Users of a vacuum pump change its mineral oil several times a year through an M12×1 hole low in the end wall of an aluminium sump. This part closes that hole. Measured from the wall's outer face, the thread runs from 1.5 to 15 mm deep, and its mouth is a plain seat 17.2 mm wide and 1.5 mm deep for a 12×2 mm O-ring. The oil is at up to 80 °C and 0.3 bar. It must open with an ordinary screwdriver; 3,000 are needed each year.

An O-ring in the sump's own seat does the sealing, so the plug only has to press it flat and stop. The 19 mm head covers the 17.2 mm seat and lands on the wall, which fixes the squeeze at 0.5 mm of 2, or 25%, however hard the user turns.

Under the head the thread is relieved to 10.5 mm for 2 mm, where the ring lies, so no thread cuts it. The shank is 14 mm long and ends 1 mm short of the thread's end.

It is turned from 303 stainless bar, which cuts freely and needs no plating that repeated use would wear off. The head is 9.5 mm high with a 1 mm chamfer and three shallow grooves round it. A slot 1.5 mm wide and 2 mm deep across it takes the screwdriver.

The part in CadQuery (millimetres):

```python
"""Drain plug."""

import cadquery as cq

DRAIN_THREAD = (12, 1)
DRAIN_HEAD = (19, 9.5)
DRAIN_SHANK = 14
DRAIN_SLOT = (1.5, 2)
DRAIN_RINGS, DRAIN_GROOVE, DRAIN_EDGE = (2, 4, 6), (0.5, 0.9), 1


def turned(points):
    """A body of revolution about z from (radius, z) corners."""
    return cq.Workplane("XZ").polyline(points).close().revolve(360, (0, 0, 0), (0, 1, 0))


def relieved(thread, length):
    """Corners of a male thread below z = 0, with its chamfer and relief."""
    r, pitch = thread[0] / 2, thread[1]
    root = r - 0.75 * pitch
    return [(root, -length), (r, -length + 0.75 * pitch), (r, -2 * pitch), (root, -2 * pitch), (root, 0)]


r, h = DRAIN_HEAD[0] / 2, DRAIN_HEAD[1]
plug = turned([(0, -DRAIN_SHANK), *relieved(DRAIN_THREAD, DRAIN_SHANK), (r, 0), (r, h - DRAIN_EDGE), (r - DRAIN_EDGE, h), (0, h)])
rings = (
    cq.Workplane("XZ")
    .pushPoints([(r, z) for z in DRAIN_RINGS])
    .rect(2 * DRAIN_GROOVE[0], DRAIN_GROOVE[1])
    .revolve(360, (0, 0, 0), (0, 1, 0))
)
slot = (
    cq.Workplane("XY", origin=(0, 0, h - DRAIN_SLOT[1]))
    .box(3 * r, *DRAIN_SLOT, centered=(True, True, False))
)

result = plug.cut(rings).cut(slot)
```
